Joins a gauge's pointer to its shaft. Datum: the large end of the shaft's taper, plus forward.
- Shaft: taper 1:20, from 1.47 mm down to 1.27 mm over 4 mm.
- Pointer: aluminium, 0.3 mm thick, with a 2.4 mm hole in a 6 mm eye. Its rear face belongs between 2.9 and 3.2 mm.
- The dial's face is at 0.1 mm and must not be touched.
- Other parts begin at 5.5 mm.
- The pointer is fixed to the hub for good. The hub must push onto the shaft by hand tool at any angle, hold against 0.03 N mm and knocks, and pull off again for setting.
- Yearly number: 50,000.

Setting the pointer means pushing it on at any angle and pulling it off again, which a matching 1:20 taper allows. The bore runs 2.1 mm along the shaft and is 0.015 mm smaller than it, so it wedges up to 0.3 mm short of the pointer's lowest place, which the range allows. I plan to seat it with about 30 N, to be tried.

The body is 3.6 mm in diameter and 1.8 mm long behind the pointer. That gives a puller an edge to grip and stays at least 1.0 mm off the dial. A 2.3 mm neck enters the pointer's hole, and a lip is rolled out to 2.9 mm over its front.

Rolling that lip could squeeze the bore and spoil the taper. So inside the lip the bore opens to 1.6 mm and flares by 5 degrees, clear of the shaft. Ductile brass, headed from wire and pierced, suits both the rolled lip and the quantity.

CAD program (OpenSCAD, mm):

```openscad
// Pointer hub. Only the relieved lip is rolled over the pointer, so that the taper stays true.
// z = 0 is the pointer's rear face, 2.9 mm ahead of the large end of the shaft's taper; plus is forward.
// POINTER_LEVEL and TAPER_LEVELS count from the axis of the gauge's stem, 7.4 mm behind that large end.

$fn = 96;

POINTER_T = 0.3;
POINTER_LEVEL = 10.3;
POINTER_HOLE = 2.4;
HUB_D = 3.6;
HUB_H = 1.8;
HUB_RELIEF = 1.6;
HUB_FLARE = 5;
STAKE_PLAY = 0.1;
STAKE_H = 0.4;
PIVOT_HOLE = 1.5;
PIVOT_PLAY = 0.03;
TAPER = 1 / 20;
TAPER_TIGHT = 0.015;
TAPER_LEVELS = [7.4, 11.4];
SWAGE = 0.5;
PIVOT_D = PIVOT_HOLE - PIVOT_PLAY;

// The round body: hub, seat for the pointer and lip.
module stepped() {
    seat_r = (POINTER_HOLE - STAKE_PLAY) / 2;
    lip_r = (POINTER_HOLE + SWAGE) / 2;
    rotate_extrude()
        polygon([
            [0, -HUB_H],
            [HUB_D / 2, -HUB_H],
            [HUB_D / 2, 0],
            [seat_r, 0],
            [seat_r, POINTER_T],
            [lip_r, POINTER_T],
            [lip_r, POINTER_T + STAKE_H],
            [0, POINTER_T + STAKE_H]
        ]);
}

// The pointer's seat on the pinion shaft.
module taper(less = 0) {
    low = TAPER_LEVELS[0];
    high = TAPER_LEVELS[1];
    translate([0, 0, low])
        cylinder(h = high - low,
                 r1 = (PIVOT_D - less) / 2,
                 r2 = (PIVOT_D - less - TAPER * (high - low)) / 2);
}

difference() {
    stepped();
    translate([0, 0, POINTER_T])
        cylinder(h = HUB_H,
                 r1 = HUB_RELIEF / 2,
                 r2 = HUB_RELIEF / 2 + HUB_H * tan(HUB_FLARE));
    translate([0, 0, -POINTER_LEVEL])
        taper(TAPER_TIGHT);
}
```
